A non-return flap for the water outlet of a pool robot: the jet blows it open, and suction of up to 0.04 bar shuts it.

- Datum: centre of the outlet's front face; outward is positive.
- Mouth to cover: 65.5 mm across, in a ring 68 mm across.
- Hinge: a 2.5 mm pin, 16 outward and 33.5 below the centre, held between cheeks 29 mm apart.
- Stop: a slider 7 mm wide sits on the pin at the middle or 7.5 mm to either side. Its stop face runs radially from the pin, 3.6 to 8 mm out, leaning 50° outward from upright. The flap must stop at 40, 55 or 70° open, one angle for each place.
- The slider needs 22.3 mm of free width along the pin.
- Guide pin: a second 2.5 mm pin, 9 outward and 35 below the centre, runs from cheek to cheek and keeps the slider upright. The flap must clear it.
- Full sun on the poolside; chlorinated water. Two per robot, 40,000 a year.

Suction on the shut flap is about 13 N over the mouth, so a thin disc is enough. I make it 66 mm across, just over the mouth, and 3 mm thick. Even if all of it were as thin as the deepest groove in its face, 1.4 mm, 0.04 bar would give only about 3 MPa.

Two arms reach down and outward to the pin. They are 3 mm thick and stand 22.6 mm apart inside, which leaves the slider its travel. Their holes are 2.8 mm for the 2.5 mm pin, so the flap swings freely on a light jet.

Between the arms are three steps side by side, one for each place of the slider. Each is angled to lie flat on the slider's stop face at its own opening: 40, 55 or 70°.

The material is ASA, for the sun. Two slides form the pin holes. The outer face has eight swirled wedges and a round boss.

The part in build123d (millimetres):

```python
"""Outlet flap, drawn along Z (outward) with Y up. Stations along Z are measured from the middle of the robot: the outlet's front face lies at 137."""

import math
from build123d import *

CUT, KEEP = Mode.SUBTRACT, Mode.INTERSECT
DRAFT = 0.7
RING_TO = 137
FLAP_R, FLAP_T, FLAP_PIN, GUIDE_PIN = 33, 3, (153, -33.5), (146, -35)  # the pins as (station, height)
SWIRLS, SWIRL_STEP = 8, 36
FLAP_STEPS = (40, 55, 70)  # openings that the slider sets
FLAP_PIN_D = 2.5
CHEEK_IN = 14.5
SLIDER_X = 7.5


def lean(height, angle=DRAFT):
    return abs(height) * math.tan(math.radians(angle))


def polar(radius, angle):
    return radius * math.cos(math.radians(angle)), radius * math.sin(math.radians(angle))


def corners(points):
    """Each corner of an outline with the ways to its neighbours, its radius, and 1 if it is convex."""
    spots = [Vector(p[0], p[1]) for p in points]
    area = sum(a.cross(b).Z for a, b in zip(spots, spots[1:] + spots[:1]))
    for k, p in enumerate(points):
        back, on = (spots[k - 1] - spots[k]).normalized(), (spots[(k + 1) % len(spots)] - spots[k]).normalized()
        yield spots[k], back, on, p[2] if len(p) > 2 else 0, math.copysign(1, on.cross(back).Z * area), math.copysign(1, area)


def outline(points, plane=Plane.XY):
    """A sketch through corners (u, v), or (u, v, radius) where they are rounded."""
    ends, edges = [], []
    for spot, back, on, radius, _, turn in corners(points):
        half = math.radians(back.get_angle(on)) / 2
        a, b = (spot + way * radius / math.tan(half) for way in (back, on))
        ends.append((a, b))
        if radius:
            edges.append(Edge.make_three_point_arc(a, spot + (back + on).normalized() * (radius / math.sin(half) - radius), b))
    lines = [Edge.make_line(p[1], q[0]) for p, q in zip(ends, ends[1:] + ends[:1])]
    arcs = iter(edges)
    face = Face(Wire([e for p, line in zip(points, lines) for e in ([next(arcs), line] if len(p) > 2 and p[2] else [line])]))
    return plane * (face if face.normal_at().Z > 0 else -face)


def inset(points, by):
    """The outline moved inward."""
    moved = []
    for spot, back, on, radius, convex, turn in corners(points):
        a, b = Vector(back.Y, -back.X) * turn, Vector(-on.Y, on.X) * turn
        spot += (a + b) * (by / (1 + a.dot(b)))
        moved.append((spot.X, spot.Y, radius and max(radius - by * convex, 0.3)))
    return moved


def oblong(u0, u1, v0, v1, radius=0):
    return [(u0, v0, radius), (u1, v0, radius), (u1, v1, radius), (u0, v1, radius)]


def prism(points, start, end, draft=DRAFT, plane=Plane.XY):
    """An outline at start, extruded to end; it narrows by the draft."""
    if draft < 0:
        return prism(inset(points, lean(end - start, draft)), end, start, -draft, plane)
    way = math.copysign(1, end - start)
    base, height = outline([(p[0], p[1] * way, *p[2:]) for p in points]), Vector(0, 0, abs(end - start))
    solid = Solid.extrude_taper(base, height, draft) if draft else Solid.extrude(base, height)
    solid = solid if solid.center().Z > 0 else solid.mirror(Plane.XY)
    return Plane(plane.offset(start).origin, x_dir=plane.x_dir, z_dir=plane.z_dir * way) * solid


def peg(d, start, end, at=(0, 0), draft=DRAFT, plane=Plane.XY):
    """A round boss or core pin, d across at start; it narrows toward end."""
    foot = Plane(plane.from_local_coords((*at, start)), x_dir=plane.x_dir, z_dir=plane.z_dir * math.copysign(1, end - start))
    if not draft:
        return Solid.make_cylinder(d / 2, abs(end - start), foot)
    return Solid.make_cone(d / 2, d / 2 - lean(end - start, draft), abs(end - start), foot)


def turned(points, angle=360):
    """A section (r, z) revolved about Z."""
    return Solid.revolve(outline(points, Plane.XZ), angle, Axis.Z)


SIDE_VIEW = Plane((0, 0, 0), x_dir=(0, 0, 1), z_dir=(-1, 0, 0))  # (station, height) of a piece that is drawn along Z


def pin_holes(flap_d, guide_d, half):
    return [peg(d, -half, half, at, 0, SIDE_VIEW) for d, at in ((flap_d, FLAP_PIN), (guide_d, GUIDE_PIN)) if d]


def about_pin(radius, angle):
    """A place in the side view, at an angle from upright toward the outside."""
    up, out = polar(radius, angle)
    return FLAP_PIN[0] + out, FLAP_PIN[1] + up


NOSE_ANGLE, FLAP_ARM_IN, FLAP_SEAT = 50, 11.3, RING_TO + 0.1


def flap_arm_blank(top):
    return prism(oblong(FLAP_ARM_IN, CHEEK_IN - 0.2, -40, top), FLAP_SEAT, FLAP_PIN[0] + 4)


seat, (pz, pv) = FLAP_SEAT, FLAP_PIN
face = seat + FLAP_T
with BuildPart() as arm:
    add(flap_arm_blank(-15))
    extrude(outline([(seat, -17), (face + 1.5, -19), (pz + 3, pv + 1.5, 2.8), (pz + 3, pv - 3, 2.8), (pz - 2.5, pv - 3, 2), (pz - 4.5, pv + 1),
                     (seat, -31.4)], SIDE_VIEW), 20, both=True, mode=KEEP)
wedge = Face(Wire.make_polygon([(*polar(29.5, 0), face - 1.6), (*polar(29.5, 19), face - 0.1), (*polar(10, 55), face - 0.1)]))
vane = Face(Wire.make_polygon([(*polar(29.5, 0), face + 1.3), (*polar(10, 55), face + 0.1), (*polar(29.5, -13), face + 0.1)]))
with BuildPart() as part:
    revolve(outline([(0, seat), (FLAP_R, seat), (FLAP_R - 0.1, face + 0.6, 0.5), (FLAP_R - 1.4, face + 0.6), (FLAP_R - 1.8, face), (6.4, face),
                     (5.8, face + 3.5, 1),
                     (3.4, face + 3.5), (3.2, face + 2.5), (1.6, face + 2.5), (1.4, face + 0.6), (0, face + 0.6)], Plane.XZ))
    with PolarLocations(0, SWIRLS, SWIRL_STEP - 90, SWIRLS * SWIRL_STEP):
        add(Solid.extrude(vane, (0, 0, -2)))
        add(Solid.extrude(wedge, (0, 0, 3)), mode=CUT)
    add(turned([(0, seat), (4.2, seat), (3.8, seat + 1.6), (0, seat + 1.6)]), mode=CUT)
    add(prism([(-FLAP_ARM_IN - 0.5, -29.5), (FLAP_ARM_IN + 0.5, -29.5), (FLAP_ARM_IN - 0.5, -13, 3), (-FLAP_ARM_IN + 0.5, -13, 3)], seat + 1, face + 1.2, 0))
    add([arm.part, arm.part.mirror(Plane.YZ)])
    for k, opening in enumerate(FLAP_STEPS):  # steps that meet the slider's nose
        low, high = (about_pin(dy / math.cos(math.radians(NOSE_ANGLE - opening)), NOSE_ANGLE - opening) for dy in (4.5, 6.8))
        add(prism([(face, pv + 4.3), low, high, (face, pv + 7)], FLAP_ARM_IN + 0.5 if k == 0 else SLIDER_X * (1.5 - k),
                  -FLAP_ARM_IN - 0.5 if k == 2 else SLIDER_X * (0.5 - k), 0, SIDE_VIEW))
    add(pin_holes(FLAP_PIN_D + 0.3, 0, 20), mode=CUT)

result = part.part
```
